One half of the split housing of a welding-fixture clamp. 3,000 a year; spatter and dust.

Datum: rod axis x 0, joint face y 0, z above the clamp's foot, in mm.

- Shaft bush: Ø23 seat, Ø30 flange, at x 30, z 193.5; a 20 x 1.8 O-ring outside it, y 14 to 16.2.
- Ø20 roller, y 6.6 to 12.6, travels z 157 to 219; its pin ends at y 13.8 and carries a Ø16 thrust ring, y 12.7 to 13.7.
- Hard inserts 5 thick: faces at x -10 (z 204 to 233.5, to y 14.4) and x 43 (z 212 to 228.5, to y 11.9).
- Barrel and cover flange Ø42.9, z 92 to 110; cover tongue to y 11.5, z 110 to 123.
- Sensor strip 13.8 wide, z 112 to 205; its carrier's M3 screw enters the rear face, x -34.5, at y 17.5, z 121.2.
- Ø5.9 lock pin on the rod axis, through the top.
- M5 tie screws, 38 square.
- Other half: M4 screws, 5 mm dowels.
- Plugged G1/8 port at x 25, z 117; its air comes from the cover at x 22.5, through a 5 x 1.5 O-ring.
- Fixture: M6 at 35 x 25 and an 8 mm key, z 139.5; end faces x ±30, M6 and 6 mm dowel.
- Arm cheeks from y 18.5; their screws sweep radius 27.
- Roller and bush each load it with 7.6 kN.

The half needs a strong, light shell with many accurate seats on one side. I forge it in 6061-T6, drafted 3° from the joint face, and mill the seats and mounting faces.

All linkage pockets open at the joint face, so they are cut from one side and share one zero. The head is only 16.5 mm thick, with a hub pad at 17 mm, so the arm's cheeks pass outside it. The lower block is 25 mm thick and holds the port, the M6 threads and the key groove.

The block's top ledge lies 27 mm below the shaft, about the radius the arm's screws sweep. It therefore slopes down 18° beyond x 17.5.

The roller groove's wall on the shaft's side falls away by 0.15 mm toward the top, so the roller stays free while the insert opposite carries it. The slots and the cover's pocket have 0.5 mm lead-ins, because this half closes blind over the mechanism. Its dowel holes are a slip fit for the same reason. The M4 heads sink 4.8 mm.

The part in build123d (millimetres):

```python
"""Front housing."""

import functools
import math
from typing import NamedTuple
from build123d import *

class Bore(NamedTuple):
    """A blind hole: d to depth, then the drill alone to drilled; lead is the chamfer at its mouth."""
    d: float
    depth: float
    drill: float
    drilled: float
    pitch: float = 0
    lead: float = 0.3


def tapped(d, pitch, depth):
    return Bore(d, depth, round(d - pitch, 2), depth + 2 * pitch, pitch)


def reamed(d, depth):
    return Bore(d, depth, round(d - 0.2, 1), depth + 0.7)


SHAFT_X, SHAFT_Z = 30, 193.5
PIN_D = 10
PIN_FREE = 10.04
ROLLER_D = 20
PRELOAD = 0.04  # at dead centre the toggle is this much longer than its room, with all play taken up: about 2.7 kN on the closed stop
STOP_PAD_X = 13
DRAFT, EDGE_R, BLEND_R = 3, 1.5, 2
BLOCK_Y, HEAD_Y, PAD_Y = 25, 16.5, 17  # half thicknesses
BOTTOM_Z, STEP_Z, SHOULDER_Z, TOP_Z = 92, 125, 166.5, 240.5
SENSOR_X, FRONT_X, NECK_X = -34.5, 33, 30
HEAD_OUTLINE = [(-33.5, 160), (32, 160), (38.5, 172, 8), (52, 182.5, 18), (52, TOP_Z, 11), (-33.5, TOP_Z, 27)]
LEDGE_X, LEDGE_FALL = 17.5, 18  # the side pad's top edge falls away outside LEDGE_X, degrees
PAD_R, PAD_HUB_R, PAD_Z = 28.5, 17, (169, 198)
KEY_W, KEY_DEPTH, KEY_Z = 8, 3.5, 139.5  # for the fixture's 8 mm key
SIDE_PITCH = (35, 25)
END_Y, END_Z, END_PITCH = 12.5, 146.5, 25  # front and rear mounting faces
MOUNT_HOLE, MOUNT_DOWEL = tapped(6, 1, 10), reamed(6, 8)  # M6 screws and ISO 8734 dowels of the fixture
LABEL, LABEL_Z, LABEL_DEPTH = (30, 13), 101.5, 0.4
PORT_AT = (25, 117)
PORT = Bore(9.728, 8.5, 8.8, 10, 0.907)  # G1/8 as in the clamp's working ports, which are in other parts; here only the base for the plugged port
SPARE_PORT = PORT._replace(depth=7.5, drilled=9)  # G1/8 to ISO 16030, sunk for its plug
PORT_FACE_D, PORT_FACE_DEPTH = 15.2, 2
AIR_X, AIR_D, AIR_L = 22.5, 3.5, 3  # from the port to the front cover
FACE_RING = (7.8, 1.1)  # that passage's O-ring seat grips the ring by 0.2, so that it stays in face down
UPPER_SCREWS, LOWER_SCREWS = [(-22, 225.5), (41.5, 233)], [(-25, 105), (27, 105)]
SCREW_CLEAR, SCREW_SINK_D, SCREW_SINK = 4.5, 8, 4.8
DOWELS = [(17, 235), (17, 141)]
DOWEL_L = (14, 24)
DOWEL_SLIP = [reamed(5.03, length - 7) for length in DOWEL_L]
LEAD_IN = 0.5  # at the mouths of track, pocket and slots, and on the inserts' ends
ROOM_Y, ROOM_X, ROOM_FOOT, ROOM_TOP = 9, -16, 126.5, 229.5  # the linkage's room
ROD_WAY_X, ROD_WAY_Z = 12, (117, 134)  # from the front cover up to that room, as deep as the sensor slot: its floors keep the rod bush and its seal in against the air
LOCK_GUIDE = 5.5  # the roof over the spring guides the lock pin and takes the hammer's blow
SPRING_TOP = TOP_Z - LOCK_GUIDE
ROOM_OUTLINE = [(ROOM_X, ROOM_FOOT, 3.5), (ROD_WAY_X, ROOM_FOOT, 3.5), (ROD_WAY_X, 146, 10), (19.5, 168, 6), (46, 183, 15), (46, 201, 10), (44, 206, 10), (44, 225, 5),
                (37, ROOM_TOP, 5), (7, ROOM_TOP, 1), (7, SPRING_TOP, 3.2), (-7, SPRING_TOP, 3.2), (-7, 207), (ROOM_X, 207, 3.5)]
TRACK_X, TRACK_Y, TRACK_BOTTOM, TRACK_MOUTH = 10.05, 12.8, 137.5, (142, 202)  # roller groove, and where the rollers are laid in
TRACK_RELIEF = 0.15  # its wall on the shaft's side falls away toward the top, so that the rollers stay free opposite the guide plate
PIN_GROOVE_X, PIN_GROOVE_Y = 8.25, 14  # in the track's floor, for the fork pin's ends
INSERT_T = 5
INSERT_SLOT_R = 2.1
GUIDE_Z, GUIDE_Y, GUIDE_SLOT = (204, 233.5), 14.5, 5.1
STOP_Z, STOP_Y, STOP_SLOT = (212, 228.5), 12, 5.1
BUSH_D = 23
BUSH_FLANGE = (30, 8, 9.5)
SEAL_END, SEAL_LIP_D = 16.2, 20.4
SLOT_Y, SLOT_Z = 7, (112, 205.5)  # for the sensor carrier
REST_Y, REST_Z = 5.4, (180, 198)  # the carrier's free end bears here, so that a push can't bend it into the fork
CARRIER_HOLE = tapped(3, 0.5, 9.5)
SEAT_D = 43
TIE_PITCH = 38
TIE_HOLE = tapped(5, 0.8, 8.8)
GLAND_Z = 101
FLANGE_TOP = 9
GLAND_H = 22
TONGUE_X = -13
TONGUE_Y = 11.5
TONGUE_R = 30
LOCK_D = 5.9
SENSOR_Z = 92.5
BASE_SCREW_X = 17.5
BASE_SCREW_Y = 28.7
STRIP_RIM = 15
PIN_PLAY = (PIN_FREE - PIN_D) / 2  # a side, in each eye of the link and in the needles
GUIDE_X = PIN_PLAY - ROLLER_D / 2  # the plate's face: under load it holds the fork pin on the rod's axis
STOP_X = SHAFT_X + STOP_PAD_X - PRELOAD
POCKET_Y = TONGUE_Y + 0.1
SIDE_HOLES = [(x * SIDE_PITCH[0] / 2, KEY_Z + z * SIDE_PITCH[1] / 2) for z in (-1, 1) for x in (-1, 1)]
END_HOLES = [END_Z - END_PITCH / 2, END_Z + END_PITCH / 2]
TIES = [(x * TIE_PITCH / 2, y * TIE_PITCH / 2) for y in (-1, 1) for x in (-1, 1)]
UP = (Align.CENTER, Align.CENTER, Align.MIN)
DOWN = (Align.CENTER, Align.CENTER, Align.MAX)


def outline(corners):
    """A face through corners (x, y) or (x, y, radius)."""
    with BuildSketch() as sketch:
        with BuildLine():
            Polyline([c[:2] for c in corners], close=True)
        make_face()
        for x, y, r in (c for c in corners if len(c) > 2):
            fillet(sketch.vertices().sort_by_distance((x, y, 0))[0], r)
    face = sketch.face()
    return Sketch([face if face.normal_at().Z > 0 else -face])


def span(x0, x1, y0, y1, r=0):
    return outline([(*c, r) if r else c for c in ((x0, y0), (x1, y0), (x1, y1), (x0, y1))])


def revolved(profile):
    """A solid about z from its half section (radius, z)."""
    with BuildPart() as part:
        with BuildSketch(Plane.XZ):
            add(outline(profile))
        revolve(axis=Axis.Z)
    return part.part


def hole(bore, flat=False):
    """What the drill and the tap or reamer take away, downward from z = 0."""
    r, core = bore.d / 2, bore.drill / 2
    point = 0 if flat else core / math.tan(math.radians(59))
    below = [(core, -bore.depth), (core, -bore.drilled)] if bore.drilled > bore.depth else []
    return revolved([(0, 0), (r + bore.lead, 0), (r, -bore.lead), (r, -bore.depth), *below, (0, -bore.drilled - point)])


def facing(at, normal):
    return Plane(at, z_dir=normal).location


def across(x, z, y=0):
    """A place whose z axis points to the front, along -y."""
    return Location((x, y, z), (90, 0, 0))


def head_lobe():
    """The forged upper part of the front half, drafted from the joint face."""
    with BuildPart() as lobe:
        with BuildSketch(Plane.XZ):
            add(outline(HEAD_OUTLINE))
        extrude(amount=HEAD_Y, taper=DRAFT)
        fillet(lobe.faces().sort_by(Axis.Y)[0].edges(), EDGE_R)
    return lobe.part


def side_pad(height):
    """The side mounting pad before its edges are trimmed: a drafted top ledge that blends into the head."""
    wide, low = 45, 70
    fall = (wide - LEDGE_X) * math.tan(math.radians(LEDGE_FALL))
    with BuildPart() as pad:
        with BuildSketch(Plane.XZ):
            add(span(-wide - 5, wide + 5, low - 5, SHOULDER_Z + 5))
        extrude(amount=HEAD_Y)
        with BuildSketch(Plane.XZ.offset(HEAD_Y)):
            add(outline([(-wide, low), (wide, low), (wide, SHOULDER_Z - fall), (LEDGE_X, SHOULDER_Z, 10), (-LEDGE_X, SHOULDER_Z, 10), (-wide, SHOULDER_Z - fall)]))
        extrude(amount=height - HEAD_Y, taper=DRAFT)
        fillet(pad.faces().filter_by(Axis.Y).sort_by(Axis.Y)[1].inner_wires()[0].edges(), BLEND_R)
    return pad.part


def hub_pad_outline():
    with BuildSketch() as pad:
        with Locations((SHAFT_X, SHAFT_Z)):
            Circle(PAD_R)
        add(span(-PAD_R, 2 * PAD_R + SHAFT_X, *PAD_Z), mode=Mode.INTERSECT)
        with Locations((SHAFT_X, SHAFT_Z)):
            Circle(PAD_HUB_R)
        add(offset(outline(HEAD_OUTLINE), -3, mode=Mode.PRIVATE), mode=Mode.INTERSECT)
    return pad.sketch


def track_outline():
    corners = [(-TRACK_X, TRACK_BOTTOM), (TRACK_X, TRACK_BOTTOM), (TRACK_X + TRACK_RELIEF, ROOM_TOP), (-TRACK_X, ROOM_TOP)]
    return outline([(*corner, 4.5) for corner in corners])


def track_mouth_outline():
    return span(-TRACK_X, TRACK_X, *TRACK_MOUTH, 4.5)


def pin_groove_outline():
    return span(-PIN_GROOVE_X, PIN_GROOVE_X, TRACK_BOTTOM + 2, ROOM_TOP - 2, 6.5)


def guide_recess_outline():
    return span(GUIDE_X - INSERT_T, 0, GUIDE_Z[0], ROOM_TOP, INSERT_SLOT_R)


def guide_slot_outline():
    return span(GUIDE_X - INSERT_T, GUIDE_X - INSERT_T + GUIDE_SLOT, *GUIDE_Z, INSERT_SLOT_R)


def stop_slot_outline():
    return span(STOP_X + INSERT_T - STOP_SLOT, STOP_X + INSERT_T, *STOP_Z, INSERT_SLOT_R)


def tongue_pocket_outline():
    return span(TONGUE_X - 4, TONGUE_R + 0.3, GLAND_Z + FLANGE_TOP - 0.2, GLAND_Z + GLAND_H + 0.2, 3.5)


def rod_way_outline():
    return span(ROOM_X, ROD_WAY_X, *ROD_WAY_Z, 3.5)


def sensor_slot_outline():
    return span(SENSOR_X - 10, -TRACK_X, *SLOT_Z)


def slot_floor_outline():
    return sensor_slot_outline() - span(SENSOR_X + STRIP_RIM + 0.1, 0, *REST_Z)


@functools.cache
def housing_half():
    """What both halves share, lying at -y."""
    with BuildPart() as half:
        # lower block and neck, trimmed to their mounting faces
        add(side_pad(BLOCK_Y))
        with BuildSketch(Plane.XZ):
            add(span(SENSOR_X, FRONT_X, BOTTOM_Z, STEP_Z))
            add(span(-NECK_X, NECK_X, STEP_Z, PAD_Z[0]))
        extrude(amount=BLOCK_Y, mode=Mode.INTERSECT)
        add(head_lobe())
        with BuildSketch(Plane.XZ):
            add(span(-NECK_X - 10, -NECK_X, STEP_Z, SHOULDER_Z))
            add(span(NECK_X, NECK_X + 10, STEP_Z, SHOULDER_Z))
        extrude(amount=BLOCK_Y, mode=Mode.SUBTRACT)
        with BuildSketch(Plane.XZ.offset(HEAD_Y)):
            add(hub_pad_outline())
        extrude(amount=PAD_Y - HEAD_Y)
        # pockets from the joint face
        for shape, depth in ((outline(ROOM_OUTLINE), ROOM_Y), (track_outline(), TRACK_Y), (guide_recess_outline(), TRACK_Y), (guide_slot_outline(), GUIDE_Y),
                             (pin_groove_outline(), PIN_GROOVE_Y), (stop_slot_outline(), STOP_Y), (tongue_pocket_outline(), POCKET_Y), (sensor_slot_outline(), REST_Y),
                             (slot_floor_outline(), SLOT_Y), (rod_way_outline(), SLOT_Y)):
            with BuildSketch(Plane.XZ):
                add(shape)
            extrude(amount=depth, mode=Mode.SUBTRACT)
        # their lead-ins
        for shape, depth in ((guide_slot_outline(), 0), (stop_slot_outline(), 0), (tongue_pocket_outline(), 0), (track_mouth_outline(), ROOM_Y)):
            with BuildSketch(Plane.XZ.offset(depth)):
                add(shape)
                offset(amount=LEAD_IN)
            extrude(amount=2 * LEAD_IN, taper=45, mode=Mode.SUBTRACT)
        # seat of the shaft's bush and O-ring
        flange, seat, lip, floor = BUSH_FLANGE[0] / 2 + 0.25, BUSH_D / 2, SEAL_LIP_D / 2, BUSH_FLANGE[2]
        with Locations(across(SHAFT_X, SHAFT_Z)):
            add(revolved([(0, 0), (flange, 0), (flange, floor), (seat + 0.4, floor), (seat, floor + 0.4), (seat, SEAL_END), (lip, SEAL_END), (lip, PAD_Y), (0, PAD_Y)]), mode=Mode.SUBTRACT)
        # seat of barrel and front cover, and the lock pin's guide
        add(revolved([(0, BOTTOM_Z), (SEAT_D / 2 + 0.4, BOTTOM_Z), (SEAT_D / 2, BOTTOM_Z + 0.4), (SEAT_D / 2, GLAND_Z + FLANGE_TOP), (0, GLAND_Z + FLANGE_TOP)]), mode=Mode.SUBTRACT)
        with Locations((0, 0, SPRING_TOP)):
            Cylinder((LOCK_D + 0.1) / 2, TOP_Z - SPRING_TOP + 1, align=UP, mode=Mode.SUBTRACT)
        with Locations([facing((x, y, BOTTOM_Z), (0, 0, -1)) for x, y in TIES[:2]]):
            add(hole(TIE_HOLE), mode=Mode.SUBTRACT)
        # side face: key groove, mounting threads and label field
        with BuildSketch(Plane.XZ.offset(BLOCK_Y)):
            add(span(-NECK_X, NECK_X, KEY_Z - KEY_W / 2, KEY_Z + KEY_W / 2))
        extrude(amount=-KEY_DEPTH, mode=Mode.SUBTRACT)
        with BuildSketch(Plane.XZ.offset(BLOCK_Y)):
            with Locations((0, LABEL_Z)):
                Ellipse(LABEL[0] / 2, LABEL[1] / 2)
        extrude(amount=-LABEL_DEPTH, mode=Mode.SUBTRACT)
        with Locations([across(x, z, -BLOCK_Y) for x, z in SIDE_HOLES]):
            add(hole(MOUNT_HOLE), mode=Mode.SUBTRACT)
        # air passage to the port
        with Locations(across(AIR_X, PORT_AT[1])):
            Cylinder(AIR_D / 2, POCKET_Y + FACE_RING[1] + AIR_L, align=UP, mode=Mode.SUBTRACT)
            Cylinder(FACE_RING[0] / 2, POCKET_Y + FACE_RING[1], align=UP, mode=Mode.SUBTRACT)
        # front and rear mounting faces and the sensor's thread
        for way in (-1, 1):
            with Locations([facing((way * NECK_X, -END_Y, z), (way, 0, 0)) for z in END_HOLES]):
                add(hole(MOUNT_HOLE), mode=Mode.SUBTRACT)
            with Locations(facing((way * NECK_X, -END_Y, END_Z), (way, 0, 0))):
                add(hole(MOUNT_DOWEL), mode=Mode.SUBTRACT)
        with Locations(facing((SENSOR_X, -BASE_SCREW_X, SENSOR_Z + BASE_SCREW_Y), (-1, 0, 0))):
            add(hole(CARRIER_HOLE), mode=Mode.SUBTRACT)
    return half.part


with BuildPart() as half:
    add(housing_half())
    for screws, face in ((UPPER_SCREWS, HEAD_Y), (LOWER_SCREWS, BLOCK_Y)):
        with Locations([across(x, z, -face) for x, z in screws]):
            CounterBoreHole(SCREW_CLEAR / 2, SCREW_SINK_D / 2, SCREW_SINK)
    for (x, z), bore in zip(DOWELS, DOWEL_SLIP):
        with Locations(facing((x, 0, z), (0, 1, 0))):
            add(hole(bore), mode=Mode.SUBTRACT)
    with Locations(across(*PORT_AT, -BLOCK_Y)):
        Cylinder(PORT_FACE_D / 2, PORT_FACE_DEPTH, align=DOWN, mode=Mode.SUBTRACT)
    with Locations(across(*PORT_AT, PORT_FACE_DEPTH - BLOCK_Y)):
        add(hole(SPARE_PORT, flat=True), mode=Mode.SUBTRACT)

result = half.part
```
